This is the main piece of an ER20 collet chuck for a BT50 spindle. Measure everything in mm from the gauge line, positive towards the tool.

Spindle: 7:24 taper, 69.85 across at 0, ending at -101.8; flange 100 across, 3 to 38; 60° changer groove, 15 wide at 23.2, root 85; two opposite key slots 25.7 wide, floors 35.4 off axis, reaching 34. Stud: pilot 25 H8, M24 x 3 full to 45 deep. Collet: 8° a side, 20 across at 58.8, tail at 38.5, sinking 3.6; 13 mm shanks reach 25. Nut: M25 x 1.5, back edge moving from 51 to 46.6, inner lip down to 59.2. Stop screw: M12 x 1.75, 30 long, entering from the front, face 24.8 to 38.5.

Loads: 29 kN nut pull, 1,500 N sideways at 100, 80 bar coolant, 12,000 rpm (G6.3, 3.7 kg). Run-out 0.015. 3,000 a year.

Taper and socket must wear well and run true to each other, so they belong to one piece: a 20MnCr5 forging, turned, case-hardened and ground. Bar would lose nearly two thirds of its weight as chips.

The nose ends at 58.8 mm, 0.4 mm clear of the nut's lip. Its wall is only about 1.6 mm at the mouth, so the thread side is kept out of the case and stays tough. The thread ends in a rounded vee at 44.3 mm, behind the nut's last position. There the side load gives 1,500 N x 55.7 mm / 920 mm³ = 91 MPa.

The socket cone runs into a 13.5 mm bore, which passes both the largest shank and the stop screw. The M12 thread behind it is 32.7 mm long. A wider rear bore joins it to the stud's thread, making one coolant passage.

Slot floors and the groove between the stud's pilot and thread have radii against quench cracks. A hole in the changer groove's floor corrects the balance.

The model, in CadQuery:

```python
"""Body."""

from math import radians, sqrt, tan
import cadquery as cq

GAUGE_D, TAPER_L, TAPER_SLOPE, END_CHAMFER = 69.85, 101.8, 7 / 48, 1.5
RELIEF_D, RELIEF_RAMP, RELIEF_FILLET = 68.6, 0.8, 1
FLANGE_D, FLANGE_BACK, FLANGE_FRONT = 100, 3, 38
BACK_CHAMFER, FRONT_CHAMFER = 1, 0.5
VEE_Z, VEE_W, VEE_ROOT_D, VEE_ANGLE = 23.2, 15, 85, 30
SLOT_W, SLOT_FLOOR, SLOT_END, SLOT_FILLET, SLOT_CHAMFER = 25.7, 35.4, 34, 1, 0.8
BALANCE_D, BALANCE_ANGLE = 5, -49  # on the heavy side, wherever the balancer finds it on each ground body
BALANCE_DEPTH = 5  # as deep as the reading asks, here 31 g mm
PILOT_D, PILOT_L, PILOT_CHAMFER = 25, 13, 1.5  # seat of a MAS 403 BT50 pull stud
PILOT_RELIEF_D, PILOT_RELIEF_W = 26.5, 3
GROOVE_R = 0.5  # corners of the inner grooves, against quench cracks
STUD_D, STUD_PITCH, REAR_BORE_DEPTH = 24, 3, 92
STUD_DEPTH = 54  # to the tap's tip: with a lead of three pitches, 45 are full
DRILL_POINT = 140
GAUGE_LENGTH = 70  # to the face of the open collet
NOSE_D = 25
NOSE_FILLET = 3
THREAD_END, RUN_OUT_DEPTH, RUN_OUT_R = 44.3, 1, 0.5  # the last turn, a vee next to the neck
NOSE_CHAMFER, LEAD_IN = 1, 0.3  # lead-in of the socket
SOCKET_D, SOCKET_ANGLE = 20, 8
SHANK_BORE_D, SHANK_BORE_DEPTH = 13.5, 34  # passes a 13 mm shank
COLLET_GAUGE = 11.2
STOP_D = 12
END_Z = -TAPER_L
NOSE_Z = GAUGE_LENGTH - COLLET_GAUGE
VEE_ROOT_W = VEE_W - (FLANGE_D - VEE_ROOT_D) * tan(radians(VEE_ANGLE))
RUN_OUT_W = 2 * (RUN_OUT_DEPTH + RUN_OUT_R) * tan(radians(30))
SLOT_CENTRE = SLOT_END - SLOT_W / 2
SLOT_SIDE_TOP = sqrt(FLANGE_D**2 - SLOT_W**2) / 2
SOCKET_SLOPE = tan(radians(SOCKET_ANGLE))
SOCKET_L = (SOCKET_D - SHANK_BORE_D) / 2 / SOCKET_SLOPE
POINT_SLOPE = 1 / tan(radians(DRILL_POINT / 2))
REAR_BORE_D = STUD_D - STUD_PITCH
STOP_THREAD_FRONT = NOSE_Z - SHANK_BORE_DEPTH - (SHANK_BORE_D - STOP_D) / 2 * POINT_SLOPE
STOP_THREAD_BACK = END_Z + REAR_BORE_DEPTH + (REAR_BORE_D - STOP_D) / 2 * POINT_SLOPE


def taper_r(z):
    """Radius of the 7:24 taper."""
    return GAUGE_D / 2 + z * TAPER_SLOPE


def corner(x, z):
    return cq.selectors.NearestToPointSelector((x, z, 0))


rim, nose, root, relief = FLANGE_D / 2, NOSE_D / 2, VEE_ROOT_D / 2, RELIEF_D / 2
tip, pilot_end, last_turn = END_Z + END_CHAMFER, END_Z + PILOT_L, nose - RUN_OUT_DEPTH - RUN_OUT_R

# Taper, relief, flange and nose
outline = (
    cq.Sketch()
    .polygon([
        (0, END_Z), (taper_r(tip) - END_CHAMFER, END_Z), (taper_r(tip), tip),
        (GAUGE_D / 2, 0), (relief, RELIEF_RAMP), (relief, FLANGE_BACK),
        (rim - BACK_CHAMFER, FLANGE_BACK), (rim, FLANGE_BACK + BACK_CHAMFER),
        # Groove for the changer arm
        (rim, VEE_Z - VEE_W / 2), (root, VEE_Z - VEE_ROOT_W / 2),
        (root, VEE_Z + VEE_ROOT_W / 2), (rim, VEE_Z + VEE_W / 2),
        (rim, FLANGE_FRONT - FRONT_CHAMFER), (rim - FRONT_CHAMFER, FLANGE_FRONT),
        (nose, FLANGE_FRONT),
        # Last turn of the nose thread
        (nose, THREAD_END - RUN_OUT_W / 2), (last_turn, THREAD_END), (nose, THREAD_END + RUN_OUT_W / 2),
        (nose, NOSE_Z - NOSE_CHAMFER), (nose - NOSE_CHAMFER, NOSE_Z),
        (0, NOSE_Z), (0, END_Z),
    ])
    .vertices(corner(relief, FLANGE_BACK)).fillet(RELIEF_FILLET).reset()
    .vertices(corner(nose, FLANGE_FRONT)).fillet(NOSE_FILLET).reset()
    .vertices(corner(last_turn, THREAD_END)).fillet(RUN_OUT_R).reset()
)
body = cq.Workplane("XZ").placeSketch(outline).revolve(360, (0, 0, 0), (0, 1, 0))

# Stud seat, stop screw's thread and collet socket: one passage for the coolant
passage = (
    cq.Sketch()
    .polygon([
        (0, END_Z), (PILOT_D / 2 + PILOT_CHAMFER, END_Z), (PILOT_D / 2, END_Z + PILOT_CHAMFER),
        (PILOT_D / 2, pilot_end - PILOT_RELIEF_W), (PILOT_RELIEF_D / 2, pilot_end - PILOT_RELIEF_W),
        (PILOT_RELIEF_D / 2, pilot_end), (STUD_D / 2, pilot_end),
        (STUD_D / 2, END_Z + STUD_DEPTH - STUD_PITCH), (REAR_BORE_D / 2, END_Z + STUD_DEPTH),
        (REAR_BORE_D / 2, END_Z + REAR_BORE_DEPTH), (STOP_D / 2, STOP_THREAD_BACK),
        (STOP_D / 2, STOP_THREAD_FRONT), (SHANK_BORE_D / 2, NOSE_Z - SHANK_BORE_DEPTH),
        (SHANK_BORE_D / 2, NOSE_Z - SOCKET_L), (SOCKET_D / 2 - LEAD_IN * SOCKET_SLOPE, NOSE_Z - LEAD_IN),
        (SOCKET_D / 2 + LEAD_IN, NOSE_Z), (0, NOSE_Z), (0, END_Z),
    ])
    .vertices(corner(PILOT_RELIEF_D / 2, pilot_end - PILOT_RELIEF_W)).fillet(GROOVE_R).reset()
    .vertices(corner(PILOT_RELIEF_D / 2, pilot_end)).fillet(GROOVE_R).reset()
)
body = body.cut(cq.Workplane("XZ").placeSketch(passage).revolve(360, (0, 0, 0), (0, 1, 0)))

# Two drive slots, chamfered at the rim along their sides and round their end
slot = (
    cq.Workplane("YZ", origin=(SLOT_FLOOR, 0, 0))
    .slot2D(2 * SLOT_END, SLOT_W, 90)
    .extrude(rim - SLOT_FLOOR)
    .faces("<X").edges().fillet(SLOT_FILLET)
)
side_chamfer = (
    cq.Workplane("YZ", origin=(SLOT_SIDE_TOP - SLOT_CHAMFER, 0, 0))
    .rect(SLOT_W, 2 * SLOT_CENTRE)
    .extrude(2 * SLOT_CHAMFER, taper=-45)
)
end_chamfer = (
    cq.Workplane("YZ", origin=(rim - SLOT_CHAMFER, 0, SLOT_CENTRE))
    .circle(SLOT_W / 2)
    .extrude(2 * SLOT_CHAMFER, taper=-45)
)
slot = slot.union(side_chamfer).union(end_chamfer)
body = body.cut(slot).cut(slot.rotate((0, 0, 0), (0, 0, 1), 180))

# Balancing hole in the groove's floor
balance = (
    cq.Workplane("YZ", origin=(root, 0, VEE_Z))
    .circle(BALANCE_D / 2)
    .extrude(-BALANCE_DEPTH)
    .rotate((0, 0, 0), (0, 0, 1), BALANCE_ANGLE)
)
result = body.cut(balance)
```
